Users must be able to lift the protective screen out of a vacuum pump's inlet without unbolting anything but the chamber. Design the part that keeps it in; 200 a year.

The inlet bore is 70 mm. The screen, 69.6 mm across and 0.5 mm thick, lies on a ledge in it. Measured up from the ledge, a groove runs from 0.5 to 2.35 mm, with a floor diameter of 71.6 mm. Access is from above only, with ordinary pliers. The gas opening under the screen is 66 mm across, so block little of it. The part sits in high vacuum at up to 100 °C, must trap no gas, and carries only the screen's weight and light knocks.

Round wire is clean, traps no gas and needs no die. I bend it from 1.6 mm 301 spring wire, which fits the 1.85 mm groove. Seated, its centreline radius is 35 mm, so half the wire lies in the groove and half stands over the screen.

It is bent to 37 mm when free and so presses outward. To pass the bore it must close to 34.2 mm. If it stayed round, the bending stress would be 190,000 × 0.8 × (1/34.2 − 1/37) = 336 MPa. Pinched by its ears, it bends most opposite them, at about twice that: 670 MPa, still below the yield of spring-hard 301, which is over 900 MPa.

The ring spans 320°. Both ends turn inward on a 4 mm radius and run on for 2 mm, as ears for the pliers. About 11 mm lies between the ears, and closing the ring takes about 4 mm of it. The ears reach only a few millimetres over the gas opening.

CAD program (CadQuery, mm):

```python
"""Snap ring, drawn as seated; free, its arc has a radius of 37 mm and spans 303 degrees.

z = 0 is the wire's centre, 1.3 mm above the screen's ledge.
"""

import math

import cadquery as cq

INLET_BORE_R = 35
SNAP_WIRE = 1.6
SNAP_ARC = 320
EAR_R = 4
EAR_L = 2
EAR_TIP = (INLET_BORE_R - EAR_R - EAR_L, -EAR_R, 0)


def turned(x, y, angle):
    """The point (x, y) turned about the ring's axis."""
    a = math.radians(angle)
    return (x * math.cos(a) - y * math.sin(a), x * math.sin(a) + y * math.cos(a))


path = (
    cq.Workplane("XY")
    .moveTo(EAR_TIP[0], EAR_TIP[1])
    .lineTo(EAR_TIP[0] + EAR_L, EAR_TIP[1])
    .tangentArcPoint((INLET_BORE_R, 0), relative=False)
    .threePointArc(
        turned(INLET_BORE_R, 0, SNAP_ARC / 2), turned(INLET_BORE_R, 0, SNAP_ARC)
    )
    .tangentArcPoint(turned(INLET_BORE_R - EAR_R, EAR_R, SNAP_ARC), relative=False)
    .lineTo(*turned(EAR_TIP[0], EAR_R, SNAP_ARC))
    .wire()
)

result = cq.Workplane("YZ", origin=EAR_TIP).circle(SNAP_WIRE / 2).sweep(path)
```
